A steered wheel hangs from an upright drive, and this part holds the drive between the two side plates of a leg. The datum is the steering axis.

- The drive comes from below, with a 76 mm pilot and six M5 threads on a 96 mm circle, the first at 30 degrees from the leg's direction. Its cover sits on top on the same screws and pilot.
- The side plates are 10 mm thick and stand upright, 108 mm apart inside. At this level they run from about 110 mm behind the axis to 33 mm in front.
- The wheel loads the joint with 1,320 N upward and a tilting moment of 470 N m. One side plate may have to take nearly all of it.
- The position must survive removal and refitting.
- Yearly need: 16.

With 470 N m going out through one edge, the joint there decides the part. Each edge gets three M8 threads, 16.5 mm deep, at 44 and 23 mm behind the axis and 23 mm in front, and an 8 mm dowel at 9 mm. If one edge takes everything, the farthest screw carries 470 N m x 35 mm / 2,768 mm² = 5.9 kN, the divisor being the sum of the four squared distances.

An M8 thread in an edge needs metal around it, so the plate is 15 mm thick, with 3.5 mm on either side. The 76 mm bore centres both drive and cover.

It is 6061-T6, milled all round from a laser blank. The 108 mm width fills the gap between the side plates, and the front is rounded about the axis. The edge holes are cut in a jig, so that they match the side plates.

The model, in OpenSCAD:

```openscad
// Steering plate.

$fn = 96;

PITCH_8 = 1.25;
CLEAR_5 = 5.5;
DOWEL_TIGHT_8 = 8 - 0.02;  // reamed for ISO 2338 pins
MOUNT_BORE = 76;
COVER_PCD = 96;
COVER_SCREWS = 6;
LINK_IN = 100;
CUP_LEN = 18;
STUB_T = 9;
LONG_NECK = 9;
KNUCKLE_T = 10;
KNUCKLE_IN = LINK_IN - CUP_LEN - LONG_NECK - STUB_T - KNUCKLE_T;
// three M8 and a dowel in each edge of the steering plate pass the wheel's moment to the side plates
STEER_T = 15;
STEER_SCREWS = [-44, -23, 23];
STEER_DOWEL = 9;
SIDES = [-1, 1];

half = KNUCKLE_IN;
t = STEER_T;
front = STEER_SCREWS[2] + 6;
corner_r = 5;
eps = 0.01;

// Turns z to point across a link, toward that side.
module across(side) {
    rotate([-90 * side, 0, 0]) children();
}

// Places on a bolt circle. The z of a place points out of its hole.
module ring(pcd, count, z = 0, start = 0) {
    for (k = [0 : count - 1])
        rotate([0, 0, start + 360 * k / count])
            translate([pcd / 2, 0, z])
                children();
}

module drill(d, depth) {
    translate([0, 0, -depth])
        cylinder(d = d, h = depth + eps);
}

module tap_blind(m, pitch, depth) {
    drill(m, depth);
    drill(m - pitch, depth + 2 * pitch);
}

module ream_blind(d, depth) {
    rotate_extrude()
        polygon([
            [0, -depth - 0.3 * d],
            [d / 2, -depth],
            [d / 2, eps],
            [0, eps]
        ]);
}

module outline() {
    hull() {
        for (x = [-half + corner_r, front], side = SIDES)
            translate([x, side * (half - corner_r)])
                circle(r = corner_r);
        circle(r = half, $fn = 192);
    }
}

module cover_holes(z) {
    ring(COVER_PCD, COVER_SCREWS, z, 30) children();
}

difference() {
    linear_extrude(height = t) outline();

    translate([0, 0, -eps])
        cylinder(d = MOUNT_BORE, h = t + 2 * eps, $fn = 192);

    cover_holes(t) drill(CLEAR_5, t + eps);

    for (side = SIDES) {
        for (x = STEER_SCREWS)
            translate([x, side * half, t / 2])
                across(side) tap_blind(8, PITCH_8, 16.5);

        translate([STEER_DOWEL, side * half, t / 2])
            across(side) ream_blind(DOWEL_TIGHT_8, 11);
    }
}
```
